In the base and shoulder joints of a robot arm, this part carries the gearing's torque out to the next link. Depths run inward from the face where it meets that link.

- The link has a 130 mm pilot bore and eleven 8.03 mm dowel holes, 11 mm deep, on a 148 mm circle of twelve places. A band with 15° flanks grips both parts' lips: Ø180 outside with a rim 6 mm thick, Ø166 behind, 14 mm deep on each.
- A lip seal runs on Ø160 from 16 to 24 mm.
- A crossed roller bearing's inner ring, bore 120 mm, starts at 32 mm; its shoulder is Ø133.
- At 40 mm sits the gearing's clamp, with eight M14 screws on a 70 mm circle (28 mm of grip) and four Ø8 dowels on 106 mm.
- A Ø40 cable tube, turned down to Ø38 at its end, is bonded in along the axis.
- Torque and bending each reach 2,560 N m in a brake stop.
- 24 a year.

Threads, dowels and a bearing seat in one light part call for 7075-T6. Every main surface is round, so it is turned, then tapped and reamed. Hard anodising, which the program leaves out, gives the seal a track that its lip doesn't wear. The bearing seat, tube bore, dowel holes and threads are masked: a layer 0.05 mm thick would add about 0.05 mm to the seat's diameter and take as much off a hole's.

The seal has to slide on over the back edge of its track, at 30 mm. A plain 0.5 mm chamfer there would be 3 mm lower than a seal of this size needs, and could cut its lip. So this edge has a smooth 30° lead-in, 3.5 mm high and 6 mm long; it ends where the seal begins.

The M14 screws set the thickness. A 50 mm screw reaches 22 mm in; with thread run-out and drill point the hole is 31 mm deep. The web is 35 mm, so the holes stay blind and grease can't leak through them.

Eleven dowels are pressed 10 mm into the link face and carry the whole brake stop: 2,560 / (0.074 × 11) = 3.1 kN each, or 63 MPa in shear. At the clamp, friction under the M14 screws holds about 8 × 90,000 × 0.1 × 0.035 = 2,500 N m, and four dowels take the rest.

The dowels, with 0.03 mm of play, also centre the link; the 4 mm spigot has 0.1 mm and only backs them up. Inside it, a 112 mm recess takes out metal that carries nothing.

The part in OpenSCAD (millimetres):

```openscad
// Output flange large. The face that meets the link lies at z = -154; depths from it run toward +z, and the spigot stands out toward -z.

$fn = 192;
eps = 0.01;

WIDE_SLIP = 0.1;
PRESS = 0.02;
LEAD = 0.5;  // lead-in chamfer
SEAL_LEAD_ANGLE = 30;  // of the lead-in over which the lip seal slides onto its track; turned smooth, without burrs
GAP = 1;  // running gap between a link and the next
PITCH = 2;  // M14
TAP_DRILL = 12;
DRILL_POINT = 140;
HUB_SCREWS = 8;
HUB_DOWELS = 4;
SPIGOT = 4;  // height of the pilot on each link flange
FLANK = 15;

// housing and cap
neck = 140;

// link flanges: two lips, drawn together by a band in two halves that lies flush with the links
band_w = 28;
lip_d = 180;
waist_d = 166;
rim = 6;

// the link's pilot, and the ring of dowels that centres the link and carries its torque
link_pilot = 130;
dowel = 8;
dowel_l = 20;
dowel_pcd = 148;
dowel_places = 12;

// crossed roller bearing with its catalogue's shoulders, its cap and clamp, and the lip seal
bearing_bore = 120;
bearing_w = 25;
inner_shoulder = 133;
bearing_cap_t = 14;
bearing_spigot = 3;
clamp_t = 14;
clamp_lip = 5;
web = 35;
land_d = 160;
seal_w = 8;

// strain wave set
hub_t = 14;
hub_drop = 9;
hub_pcd = 70;
hub_m = 14;
hub_dowel_pcd = 106;
hub_screw_l = 50;

// motor, brake and shafts
tube_d = 40;
TUBE_MOUTH = 18;  // the bore in a pilot is this much under it

// levels along the joint's axis
out_z = -neck;
link_z = out_z - band_w / 2;
lip_t = rim + (lip_d - waist_d) / 2 * tan(FLANK);
bearing_z = out_z + GAP + bearing_cap_t + bearing_spigot;
cup_z = bearing_z + bearing_w + clamp_lip + 1;
hub_z = cup_z - hub_drop;
flange_top = hub_z - clamp_t;
start = link_z - SPIGOT;
web_z = flange_top - web;
seal_end = out_z + GAP + 1 + seal_w;
shoulder_z = bearing_z - 2;

pilot_r = (link_pilot - WIDE_SLIP) / 2;
seat_r = (bearing_bore + PRESS / 2) / 2;
mouth_r = (link_pilot - TUBE_MOUTH) / 2;
tube_seat = tube_d - 2;

hub_grip = hub_t + clamp_t;
hub_thread = ceil(hub_screw_l - hub_grip + 1.5 * PITCH);

// A drilled hole from z = 0 down, with the drill's point below its full depth.
module drilled(d, deep) {
    rotate_extrude()
        polygon([
            [0, eps], [d / 2, eps], [d / 2, -deep],
            [0, -deep - d / 2 / tan(DRILL_POINT / 2)]
        ]);
}

module dowel_hole() {
    drilled(dowel, dowel_l / 2 + LEAD);
}

module hub_screw_hole() {
    drilled(TAP_DRILL, hub_thread + 2 * PITCH);
    translate([0, 0, -hub_thread])
        cylinder(d = hub_m, h = hub_thread + eps);
}

module output_flange_outline() {
    polygon([
        // the pilot
        [pilot_r - LEAD, start],
        [pilot_r, start + LEAD],
        [pilot_r, link_z],
        // the lip's rim and flank, and the waist behind it
        [lip_d / 2, link_z],
        [lip_d / 2, link_z + rim],
        [waist_d / 2, link_z + lip_t],
        [waist_d / 2, out_z],
        // the seal's land with its lead-in, the bearing's shoulder and its seat
        [land_d / 2, out_z],
        [land_d / 2, seal_end],
        [land_d / 2 - (shoulder_z - seal_end) * tan(SEAL_LEAD_ANGLE), shoulder_z],
        [inner_shoulder / 2, shoulder_z],
        [inner_shoulder / 2, bearing_z - LEAD],
        [inner_shoulder / 2 - LEAD, bearing_z],
        [seat_r, bearing_z],
        [seat_r, flange_top - LEAD],
        [seat_r - LEAD, flange_top],
        // the bore, from the top down
        [tube_seat / 2 + LEAD, flange_top],
        [tube_seat / 2, flange_top - LEAD],
        [tube_seat / 2, web_z + LEAD],
        [tube_seat / 2 + LEAD, web_z],
        [mouth_r, web_z],
        [mouth_r, start + LEAD],
        [mouth_r + LEAD, start]
    ]);
}

// In an output flange's back: the threads for the hub's screws, and the dowels that take the torque from the clamp.
module hub_holes() {
    translate([0, 0, flange_top]) {
        for (k = [0 : HUB_SCREWS - 1])
            rotate([0, 0, 360 * k / HUB_SCREWS])
                translate([hub_pcd / 2, 0, 0])
                    hub_screw_hole();
        for (k = [0 : HUB_DOWELS - 1])
            rotate([0, 0, 180 / HUB_SCREWS + 360 * k / HUB_DOWELS])
                translate([hub_dowel_pcd / 2, 0, 0])
                    dowel_hole();
    }
}

// The ring's first place stays empty, so that a link goes on one way only.
module link_dowel_holes() {
    translate([0, 0, link_z])
        for (k = [1 : dowel_places - 1])
            rotate([0, 0, 180 + 360 * k / dowel_places])
                translate([dowel_pcd / 2, 0, 0])
                    rotate([180, 0, 0])
                        dowel_hole();
}

difference() {
    rotate_extrude() output_flange_outline();
    hub_holes();
    link_dowel_holes();
}
```
